- A mast column bends toward the forks under load, with 3.75 kN·m, and its front edge is pulled. This part stands in front of the lift cylinder beside the column, shields it, and takes a share of that pull down into the chassis.
- Column: a channel 114.3 mm deep, area 2,016 mm², second moment 3.04 million mm⁴; its top is 1,860 mm above the ground.
- Sideways, from the column's outer face: cylinder from 2 to 52 mm, chassis side wall at 53 mm.
- Fore and aft: the cylinder's port ends 27 mm behind the column's front face. A chassis bulkhead begins at that front face and ends 750 mm above the ground.
- A hydraulic adapter, 20 mm in diameter, runs forward 728 mm above the ground and 27 mm out from the column.
- Yearly need: 200. Dry indoor use.

A flat bar does both jobs if it is welded along the column's front edge, where the pull is greatest. I saw it from 50.8 × 9.5 mm S355. That width covers all but 1 mm of the cylinder and leaves 2 mm to the side wall.

Its centre lies 52 mm from the column's middle. The joined section has about 4.12 million mm⁴, so the bar works at some 38 MPa and carries 18.6 kN. The column's highest stress falls from 70 to 61 MPa.

That force must not end in the air. The bar runs from 680 to 1,860 mm, so its foot laps the bulkhead by 70 mm for the welds.

The adapter gets a drilled hole of 24 mm, 2 mm clear all round. Even if the whole pull passed there, 26.8 × 9.5 mm of steel would see 73 MPa.

The part in CadQuery (millimetres):

```python
"""Cylinder guard. It shares the upright's pull, and hands that on to the bulkhead; the port's adapter passes through its foot. y points inboard; z starts at the bar's foot, 680 above the ground."""

import cadquery as cq

OUTER_Y = 322
OUTER_TOP = 1860
GUARD_T, GUARD_W = 9.525, 50.8
GUARD_Y, GUARD_Z = OUTER_Y + GUARD_W / 2, 680  # its foot laps the bulkhead
HARNESS_HOLE = 24
CYLINDER_Y = 349
PORT_Z = 728

harness_hole = (
    cq.Workplane("YZ")
    .center(GUARD_Y - CYLINDER_Y, PORT_Z - GUARD_Z)
    .circle(HARNESS_HOLE / 2)
    .extrude(GUARD_T, both=True)
)

guard = (
    cq.Workplane("XY")
    .rect(GUARD_T, GUARD_W)
    .extrude(OUTER_TOP - GUARD_Z)
    .cut(harness_hole)
)

result = guard
```
